A drone's nose camera hangs between two upright posts, with one bracket at each side. The pilot sets its tilt by hand, from level to 30° up, and it must then stay put.

Origin: the post's axis, at the height of the camera's pivot; x outboard, y aft. The post is 3.5 mm in diameter. The camera's flat side lies at x = -4.2. It has an M2 thread at y = 7.5 for the pivot, and a second one 5.2 mm further aft that swings 15° up and 15° down from level. The screws are 7 mm long, with washers 5 mm across. On the post, the bracket fills a gap 16.9 mm high between the duct's 6.4 mm sleeves, and should lie flush with them. Outboard of the gap, from x = 3.3, the duct has a flat front at y = -3.2, which the bracket should continue.

A 50 N push on the lens toward the tail puts 25 N on each bracket. The lens reaches 13.5 mm ahead of the pivot. Motor vibration should not reach the picture. We need 10,000 a year.

Vibration and knocks call for a soft material, so the bracket is moulded in TPU. Its shape is the same above and below the pivot's height, so turned over it serves the other side, and one mould is enough.

The eye is 6.4 mm across, like the sleeves, and 17 mm high, so the gap pinches it by 0.1 mm. Its front outboard corner is square, to continue the duct's flat front. Its bore is 0.2 mm tight on the post and holds without a screw; a lead-in at each end helps it on.

A cheek 3 mm thick and 13 mm high lies against the camera. It has a 2.2 mm pivot hole and a curved slot at 5.2 mm radius. The slot's ends stop the second screw after 30° of travel, and both screws clamp the cheek to hold the tilt.

A web joins cheek and eye. If the pivot screw alone takes the 25 N, as it can with the camera level, it presses with 25 / (2 × 3) = 4.2 MPa on the soft cheek. At 30° up, the middle of the lens sits 13.5 × sin 30° = 6.75 mm above the pivot. If the clamp then slips, the second screw meets the slot's end with 25 × 6.75 / 5.2 = 32.5 N, and the pivot screw bears √((25 + 32.5 × sin 15°)² + (32.5 × cos 15°)²) = 46 N, which is 46 / (2 × 3) = 7.7 MPa. That has to be tested, with the camera at 30° up.

The model, in FreeCAD:

```python
"""Camera bracket. A soft eye that grips the standoff, and a cheek with the pivot and the tilt slot; turned over, it serves the other side."""

import math
import FreeCAD as App
import Part
from FreeCAD import Vector

END_POST_X = 14
END_POST_Y = 83
STANDOFF_D = 3.5
M2 = 2
M2_CLEAR = 2.2
SLEEVE_D = 6.4
LEAD_IN = 0.3
CAMERA_Y = -75.5
CAMERA_TILT = 30
CAMERA_W = 19.6
LOCK_R = 5.2
EYE_H = 17  # 0.1 more than the gap between the duct's sleeves
EYE_GRIP = 0.2
CHEEK_T, CHEEK_H, CHEEK_BACK = 3, 13, 8


def prism(points, height):
    """A prism from (x, y) corners, centred on z = 0."""
    corners = [Vector(x, y, -height / 2) for x, y in points]
    return Part.Face(Part.makePolygon(corners + corners[:1])).extrude(Vector(0, 0, height))


def turned(points):
    """A solid of revolution about z from (radius, z) corners."""
    corners = [Vector(r, 0, z) for r, z in points]
    return Part.Face(Part.makePolygon(corners + corners[:1])).revolve(Vector(0, 0, 0), Vector(0, 0, 1), 360)


def eye_bore():
    """Straight and tight, with a lead-in at each end."""
    r, end = (STANDOFF_D - EYE_GRIP) / 2, EYE_H / 2
    return turned([(0, -end), (r + LEAD_IN, -end), (r, LEAD_IN - end), (r, end - LEAD_IN), (r + LEAD_IN, end), (0, end)])


def tilt_slot(x, y, half_angle):
    """An arc slot with round ends about the pivot at (x, y), through the cheek."""
    r = M2_CLEAR / 2
    c, s = math.cos(half_angle), math.sin(half_angle)
    at = lambda along, up: Vector(x, y + along, up)
    outer, inside = LOCK_R + r, LOCK_R - r
    tip_y, tip_z = LOCK_R * c - r * s, LOCK_R * s + r * c
    arcs = [
        Part.Arc(at(outer * c, -outer * s), at(outer, 0), at(outer * c, outer * s)),
        Part.Arc(at(outer * c, outer * s), at(tip_y, tip_z), at(inside * c, inside * s)),
        Part.Arc(at(inside * c, inside * s), at(inside, 0), at(inside * c, -inside * s)),
        Part.Arc(at(inside * c, -inside * s), at(tip_y, -tip_z), at(outer * c, -outer * s)),
    ]
    return Part.Face(Part.Wire([arc.toShape() for arc in arcs])).extrude(Vector(CHEEK_T, 0, 0))


inner, pivot = CAMERA_W / 2 - END_POST_X, CAMERA_Y + END_POST_Y
sleeve = Part.makeCylinder(SLEEVE_D / 2, EYE_H, Vector(0, 0, -EYE_H / 2))

cheek = Part.makeBox(CHEEK_T, pivot + CHEEK_BACK, CHEEK_H, Vector(inner, 0, -CHEEK_H / 2))
cheek = cheek.makeFillet(1.5, [e for e in cheek.Edges if e.BoundBox.XLength > CHEEK_T / 2])
cheek = cheek.cut(Part.makeCylinder(M2_CLEAR / 2, CHEEK_T, Vector(inner, pivot, 0), Vector(1, 0, 0)))
stop = (M2_CLEAR - M2) / 2 / LOCK_R
cheek = cheek.cut(tilt_slot(inner, pivot, math.radians(CAMERA_TILT / 2) - stop))

web = [(inner + 1, 1.5), (0, 1.5), (0, SLEEVE_D / 2 - 0.05), (inner + 1, SLEEVE_D / 2 + 0.6)]
face = [(0, 0), (0, -SLEEVE_D / 2), (SLEEVE_D / 2, 0.05 - SLEEVE_D / 2), (SLEEVE_D / 2, 0)]

part = sleeve.fuse(cheek).removeSplitter()
part = part.fuse(prism(web, CHEEK_H)).removeSplitter()
part = part.fuse(prism(face, EYE_H)).removeSplitter()
part = part.cut(eye_bore()).removeSplitter()

result = part
Part.show(result)
```
